Twenty-four LC duplex adapters must sit in the front of a 1U fibre enclosure, on a piece that can be drawn out forwards between rack ears 426.78 mm apart. Each adapter has a body of 9.3 x 12.8 mm and a flange of 9.3 x 22, with two M2 screws 18 mm apart. Heights are from the case's underside: the piece bears on a lip that ends at 13.5 mm, with M3 threads at 8.5 mm up and 60 and 180 mm either side of the middle, and its top edge backs up a light lid whose underside lies at 42.09. Just under that lid, behind the piece, the case's side flanges reach in to 205.39 mm either side of the middle; 4,000 are needed a year.

Laid flat, 24 flanges of 22 mm need 528 mm, so the adapters stand upright in one row at 15 mm pitch. Cut-outs of 9.7 x 13.2 mm leave room for the coat and webs of 5.3 mm between them. The row's centre is 24.5 mm up, which keeps the tips of the lower M2 screws 1 mm above the lip.

The panel is 426.0 mm wide, 0.4 mm clear of each ear. Its top edge is folded back 8 mm, which stiffens the long edge and supports the lid when it is pressed.

It is 1.21 mm DC01. The M2 threads are tapped straight into it and get three turns, enough for a light adapter. With 76 holes in each panel, 304,000 a year, a turret punch at two strokes a second needs 38 s a panel, or 42 hours a year, too little to pay for a progressive die. The single bend is made on a press brake. The panel is powder coated with its threads masked, and the M3 holes are 4 mm.

The model, in FreeCAD:

```python
"""Front panel. Screwed to the pan's lip alone, so that it comes off from the aisle between the mounted ears"""

import math

import FreeCAD as App
import Part
from FreeCAD import Vector

WIDTH, DEPTH, HEIGHT = 430, 200, 43.3   # with its coats, under the 43.65 of EIA-310
SHEET = 1.21                            # 18 gauge; the inside radius of a bend is one thickness
COAT_ROOM = 0.4                         # between coated faces that pass each other
LIP_X = 204
RELIEF_W, RELIEF_L = 1.5, 3.1           # slots at the ends of the top flange
SIDE_X = WIDTH / 2 - SHEET - COAT_ROOM
SIDE_TOP = HEIGHT - SHEET
PANEL_X, PANEL_FOOT, PANEL_TOP, PANEL_FLANGE = SIDE_X - COAT_ROOM, 0.5, SIDE_TOP - COAT_ROOM / 2, 8
WIDE = {3: 4}                           # thread: clearance hole, widened for the error of the bends between it and its mate
LIP_SCREWS = [(x, 8.5) for x in (-180, -60, 60, 180)]
PORTS, PORT_PITCH, PORT_Z = 24, 15, 24.5
CUTOUT_W, CUTOUT_H, ADAPTER_HOLES = 9.7, 13.2, 18
PORT_X = [(i - (PORTS - 1) / 2) * PORT_PITCH for i in range(PORTS)]

back = DEPTH - SHEET

plate = Part.makeBox(
    2 * PANEL_X, SHEET, PANEL_TOP - PANEL_FOOT, Vector(-PANEL_X, back, PANEL_FOOT)
)
relief = Part.makeBox(
    2 * (LIP_X + RELIEF_W), SHEET, RELIEF_L, Vector(-LIP_X - RELIEF_W, back, PANEL_TOP - RELIEF_L)
)

# Bent sheet: the face and its top flange, between the reliefs
bend_y, bend_z = DEPTH - 2 * SHEET, PANEL_TOP - 2 * SHEET
outer_mid = 2 * SHEET * math.sqrt(0.5)
inner_mid = SHEET * math.sqrt(0.5)

p1 = Vector(-LIP_X, DEPTH - PANEL_FLANGE, PANEL_TOP)
p2 = Vector(-LIP_X, bend_y, PANEL_TOP)
p3 = Vector(-LIP_X, DEPTH, bend_z)
p4 = Vector(-LIP_X, DEPTH, PANEL_FOOT)
p5 = Vector(-LIP_X, back, PANEL_FOOT)
p6 = Vector(-LIP_X, back, bend_z)
p7 = Vector(-LIP_X, bend_y, PANEL_TOP - SHEET)
p8 = Vector(-LIP_X, DEPTH - PANEL_FLANGE, PANEL_TOP - SHEET)

profile = Part.Wire([
    Part.LineSegment(p1, p2).toShape(),
    Part.Arc(p2, Vector(-LIP_X, bend_y + outer_mid, bend_z + outer_mid), p3).toShape(),
    Part.LineSegment(p3, p4).toShape(),
    Part.LineSegment(p4, p5).toShape(),
    Part.LineSegment(p5, p6).toShape(),
    Part.Arc(p6, Vector(-LIP_X, bend_y + inner_mid, bend_z + inner_mid), p7).toShape(),
    Part.LineSegment(p7, p8).toShape(),
    Part.LineSegment(p8, p1).toShape(),
])
bent = Part.Face(profile).extrude(Vector(2 * LIP_X, 0, 0))

openings = [
    Part.makeBox(CUTOUT_W, SHEET, CUTOUT_H, Vector(x - CUTOUT_W / 2, back, PORT_Z - CUTOUT_H / 2))
    for x in PORT_X
]
openings += [
    Part.makeCylinder(2 / 2, SHEET, Vector(x, back, PORT_Z + s * ADAPTER_HOLES / 2), Vector(0, 1, 0))  # tapped M2
    for x in PORT_X for s in (-1, 1)
]
openings += [
    Part.makeCylinder(WIDE[3] / 2, SHEET, Vector(x, back, z), Vector(0, 1, 0))
    for x, z in LIP_SCREWS
]

result = plate.cut(relief).fuse(bent).removeSplitter().cut(openings).removeSplitter()
Part.show(result)
```
